In an oven door a heavy glass pane floats on springs, and this lug guides its upper edge. It is fixed on top of a steel channel 25 wide that holds the glass. From the channel's top, at its middle, two fixed shoulder screws of 10 mm diameter stand at x ±24, height 14, pointing along the pane's travel of 6 mm. Each carries a spring, 16 outside and 11.6 inside, that pushes the lug toward the screw's 16 mm head with up to 182 N. The shoulder leaves 3 mm for the lug between fitted spring and head. Other guides below carry the pane's weight. The lug must hold the pane sideways, yet let it shift 2.5 mm up or down for glass tolerance and heat growth. The yearly number is 150.

A foot to fix and an upright for the screws make an angle section, so I saw it from stainless angle 30 × 20 × 3. Rolled angle has a root radius of 3 to 4 mm, which must be milled out square along the whole length: the screw heads lie over the foot, and with the pane 2.5 mm up their edges pass only 0.5 mm above it. The upright's 3 mm is what the screws leave, and the 20 mm foot fits on the channel. A length of 76 leaves metal outside both screws.

The guide holes are upright slots, 10.5 wide and 15.5 long. Across, the screw has 0.25 mm of play each way, which locates the pane. Up and down it has 2.75 mm, a little more than the shift asked for. The springs and screw heads still bear on the metal beside the slots, as both are wider than 10.5.

Both springs together push with 364 N, 11 mm above the foot's top face, or 13.5 mm when the pane has shifted 2.5 mm down. Over a section of 76 × 3² / 6 = 114 mm³ that makes at most 43 MPa, which is low for 304.

The model, in CadQuery:

```python
"""Slotted lug."""

import cadquery as cq

SIDES = (-1, 1)
LUG_L, LUG_W, LUG_H, LUG_T = 76, 20, 30, 3
GUIDE_X, GUIDE_UP = 24, 14
GUIDE_HOLE = 10.5
GUIDE_PLAY = 2.5  # each way in the upper lug, for the glass's tolerance and its 1.3 of growth when hot

lug = (
    cq.Workplane("YZ")
    .polyline([(0, 0), (LUG_W, 0), (LUG_W, LUG_T), (LUG_T, LUG_T), (LUG_T, LUG_H), (0, LUG_H)])
    .close()
    .extrude(LUG_L / 2, both=True)
)

slots = (
    cq.Workplane("XZ")
    .pushPoints([(s * GUIDE_X, GUIDE_UP) for s in SIDES])
    .slot2D(2 * GUIDE_PLAY + GUIDE_HOLE, GUIDE_HOLE, 90)
    .extrude(-LUG_T)
)
lug = lug.cut(slots)  # slides and tilts on the shoulder screws

result = lug
```
